- Driven wheel of the first reduction in an actuator's gearbox; it takes the motor's torque to an intermediate shaft.
- Ratio 16:45. The motor's pinion has 16 teeth, module 1, 20°, profile shift +0.3, is 12 mm wide, and lies 30.5 mm from the wheel's axis.
- Datum: a shoulder on the intermediate shaft, z = 0. The pinion spans z = -1 to 11.
- Shaft: 12.03 mm seat from z = 0 to 16.5, with a 4 × 4 × 10 parallel key from z = 2 to 12 that stands 1.5 mm proud.
- Another pinion, 24.9 mm across, turns on a parallel axis 36.9 mm away, beside the wheel.
- Torque: 3.8 Nm in steady work, 5 Nm at starting, both directions; about 1,170 rpm.
- Grease, closed case.
- Yearly need: 4,000.

The ratio sets 45 teeth at module 1. The pinion is shifted by +0.3, so the wheel gets -0.3, which keeps the standard 30.5 mm between axes. Its tips are then 46.4 mm across and clear the neighbouring pinion by 1.2 mm.

The teeth are 10 mm wide, inside the pinion's 12 mm by 1 mm at each end, so small axial errors cost no contact. I use 16MnCr5, hobbed and case-hardened, with the bore ground afterwards.

Ten millimetres of bore would leave the key's end uncovered. A hub 24 mm across adds 4 mm behind the teeth, so the bore covers the whole key and ends at z = 14, short of the seat's end. At 5 Nm the key takes 5 / 0.006 = 830 N on its 6 mm straight flank, 1.5 mm high: 93 MPa. The 12 mm bore is a 0.03 mm press on the shaft, and the keyway is broached right through.

CAD program (CadQuery, mm):

```python
"""First gear wheel."""

import math
import cadquery as cq

MODULE, TEETH = 1, 45
SHIFT, BACKLASH = 0.3, 0.06
FIRST_WIDTH, FIRST_HUB, FIRST_SEAT = 10, 4, 12
KEY_WIDTH, KEY_DEPTH = 4, 1.8  # DIN 6885 A: width, depth in hub


def tip_radius(module, teeth, shift):
    return module * (teeth / 2 + 1 + shift)


def tooth_gaps(module, teeth, shift, width):
    """The gaps that a 20 degree hob generates: involute flanks on trochoid roots. A tooth stands on +X."""
    pitch, angle, nose = module * teeth / 2, math.radians(20), 0.3 * module
    root = (shift - 1.25) * module

    def rack(height):
        return math.pi * module / 4 + BACKLASH / 2 + (height - shift * module) * math.tan(angle)

    def rolled(along, height, normal):
        lead = height / math.tan(normal)
        x, y, turn = pitch + height, -lead, (along + lead) / pitch
        return x * math.cos(turn) - y * math.sin(turn), x * math.sin(turn) + y * math.cos(turn)

    def mirrored(points):
        return [(x, -y) for x, y in reversed(points)]

    start = root + nose * (1 - math.sin(angle))
    centre = rack(start) - nose * math.cos(angle)
    over, s = tip_radius(module, teeth, shift) + 0.1 * module, math.sin(angle) ** 2
    end = s * (math.sqrt(pitch**2 + (over**2 - pitch**2) / s) - pitch)
    fillet_points = [rolled(centre + nose * math.cos(t), root + nose * (1 - math.sin(t)), t) for t in map(math.radians, (90, 65, 45, 30, 20))]
    flank = [rolled(rack(h), h, angle) for h in (start + (end - start) * f for f in (0, 0.35, 0.55, 0.72, 0.87, 1))]
    foot, top = fillet_points[0], flank[-1]
    gap = (
        cq.Workplane("XY")
        .moveTo(*foot)
        .spline(fillet_points[1:], includeCurrent=True)
        .spline(flank[1:], includeCurrent=True)
        .threePointArc((over, 0), (top[0], -top[1]))
        .spline(mirrored(flank)[1:], includeCurrent=True)
        .spline(mirrored(fillet_points)[1:], includeCurrent=True)
        .threePointArc((pitch + root, 0), foot)
        .close()
        .extrude(width)
        .val()
    )
    return cq.Workplane("XY").polarArray(0, 180 / teeth, 360, teeth).eachpoint(lambda loc: gap.moved(loc))


wheel = (MODULE, TEETH, -SHIFT)
tip, bore, boss = tip_radius(*wheel), FIRST_SEAT / 2, FIRST_SEAT / 2 + 6
length = FIRST_WIDTH + FIRST_HUB

# A half section with its chamfers, revolved about Z.
blank = (
    cq.Workplane("XZ")
    .polyline([
        (bore, 0.5),
        (bore + 0.5, 0),
        (tip - 0.4, 0),
        (tip, 0.4),
        (tip, FIRST_WIDTH - 0.4),
        (tip - 0.4, FIRST_WIDTH),
        (boss, FIRST_WIDTH),
        (boss, length - 0.5),
        (boss - 0.5, length),
        (bore + 0.5, length),
        (bore, length - 0.5),
    ])
    .close()
    .revolve(360, (0, 0, 0), (0, 1, 0))
)

keyway = cq.Workplane("XY").box(bore + KEY_DEPTH, KEY_WIDTH, length, centered=(False, True, False))

result = blank.cut(tooth_gaps(*wheel, FIRST_WIDTH)).cut(keyway)
```
